Cables enter the back of a router's gantry beam through an 88 × 66 mm mouth, under a small hood that is open below. Design the hood's right-hand end, which also fixes that end to the beam.

Measure from the middle of the beam's back: x to the right, depth rearward, z up. The mouth spans x −40 to 48 and z −50 to 16. The hood's folded roof, 1.5 mm steel, ends at x 50.5. Its outer line runs from the beam at z 24 back to depth 38, slopes to depth 65 at z −8, then drops to z −52. The two meet along that line. The beam offers one M5 thread here, at x 64, z −16.

The hood keeps falling chips and dust out and bears only its own weight. 150 a year.

This end wall closes the hood's profile and gives it a fixing, so both are made from one folded blank. It is 1.5 mm DC01, the same thickness as the roof, which makes the corner weld easy to balance. It is laser-cut, folded once, welded to the roof, and then the whole hood is powder coated.

The wall follows the roof's outer line and covers its end, so the seam is an outside corner that the torch can reach. Its inner face is at x 50.5, 2.5 mm clear of the mouth, so no edge stands in the cables' way.

Along the beam the sheet turns outward into a flange over the full 76 mm height. Facing outward, the flange leaves its screw reachable from behind with the hood in place. It extends 21 mm beyond the wall. The 5.5 mm hole is 12 mm from the wall, room for a 9.5 mm screw head, and 9 mm from the free edge.

The fold's outer radius is 3 mm, so over the last 3 mm before the beam the wall curves away from the roof's end. Left open, this would be a hole of about 2 mm² in the hood's top, 3 mm wide at the beam, where dust can fall in. The corner weld therefore runs on to the end of the roof and fills it. It is ground flush with the flange's back before coating, so that the flange lies flat on the beam.

CAD program (CadQuery, mm):

```python
"""Inlet right cheek."""

import cadquery as cq

CLEAR = {3: 3.4, 4: 4.5, 5: 5.5, 6: 6.6, 8: 9, 10: 11}  # clearance holes
SKIN = 1.5  # sheet of the covers; an inner bend radius is one thickness unless it is given

INLET_PROFILE = [(-65, -52), (-65, -8), (-38, 24), (0, 24)]

x, hole = 52, (64, 0, -16)
low, top, back = INLET_PROFILE[0][1], INLET_PROFILE[-1][1], -2 * SKIN

cheek = (
    cq.Workplane("YZ", origin=(x - SKIN, 0, 0))
    .polyline(INLET_PROFILE[:-1] + [(back, top), (back, low)])
    .close()
    .extrude(SKIN)
)

lug = (
    cq.Workplane("XY", origin=(0, 0, low))
    .moveTo(hole[0] + 9, 0)
    .lineTo(x + SKIN, 0)
    .tangentArcPoint((-2 * SKIN, -2 * SKIN))  # the corner weld fills the gap that this leaves at the roof's end
    .lineTo(x - SKIN, -12)
    .lineTo(x, -12)
    .lineTo(x, back)
    .tangentArcPoint((SKIN, SKIN))
    .lineTo(hole[0] + 9, -SKIN)
    .close()
    .extrude(top - low)
)

bolt_hole = cq.Workplane("XZ", origin=hole).circle(CLEAR[5] / 2).extrude(SKIN)

result = cheek.union(lug).cut(bolt_hole)
```
